A clamp's piston pushes this pin along two facing tracks. It joins the rod end, two links and two rollers. Sizes are from the pin's mid-length, the same both ways:

- Rod end: 12 mm thick, centred, with a bush of 15.03 mm bore.
- Links: 3.8 mm thick, holes 12.76 mm, chamfered 0.5 mm on the side toward the rod end. They must sit tight on the pin and stay 0.1 mm clear of the rod end.
- Rollers: from 10.1 to 20.4 mm, on lined bushes that call for a shaft of 12.649 to 12.675 mm.
- Track floors at 20.6 mm.

Each roller carries 20.9 kN at rest, passed straight to the link beside it. The rod end adds 1.9 kN at most. The clamp is packed with grease, and 2,000 are made a year.

Everything threads on from the ends, so the pin steps down outward: 15 mm in the rod end, 12.8 mm in the links, 12.67 mm in the rollers. A link slips over the roller axle with 0.09 mm to spare and is pressed only on its own seat, so the ground axle isn't scored.

The 15 mm part ends 6.1 mm from the middle. Its shoulders stop the links there, which sets the 0.1 mm of play without a gauge. A 0.5 mm radius eases each shoulder's root.

Bending decides the steel. From roller centre to link centre is 7.25 mm, so 20.9 kN gives 151 N·m. On 12.8 mm diameter that is 735 MPa. I turn the pin from 100Cr6, harden it and grind it. It is 40.6 mm long, 0.3 mm short of each track floor, with 0.5 mm chamfers at the ends.

The model, in CadQuery:

```python
"""Roller pin."""

import cadquery as cq

EDGE = 0.5
WEB = 12
PIVOT, LINK_SEAT, AXLE = 15, 12.8, 12.67  # a pin's steps: in the pivot bush, in the links and in the rollers
LINK_T = 3.8
SIDE_PLAY = 0.1
ROLLER_W = 10.3
LINK_Z = WEB / 2 + SIDE_PLAY
ROLLER_Z = LINK_Z + LINK_T + 2 * SIDE_PLAY
SEAT_END, AXLE_END = LINK_Z + LINK_T, ROLLER_Z + ROLLER_W - SIDE_PLAY
ROLLER_PIN_END = [(SEAT_END, LINK_SEAT), (ROLLER_Z, AXLE), (AXLE_END - EDGE, AXLE), (AXLE_END, AXLE - 2 * EDGE)]


def section(points):
    """The half section of a round piece through points (along the axis, diameter)."""
    return cq.Workplane("XZ").polyline([(d / 2, along) for along, d in points]).close()


end = ROLLER_PIN_END

body = (
    section([(0, 0), (0, PIVOT), (LINK_Z, PIVOT), (LINK_Z, LINK_SEAT), *end, (end[-1][0], 0)])
    .revolve(360, (0, 0, 0), (0, 1, 0))
    .edges("%CIRCLE")
    .filter(lambda e: abs(e.Center().z - LINK_Z) < 1e-3 and abs(e.radius() - LINK_SEAT / 2) < 1e-3)
    .fillet(EDGE)
)

result = body.mirror("XY", union=True)
```
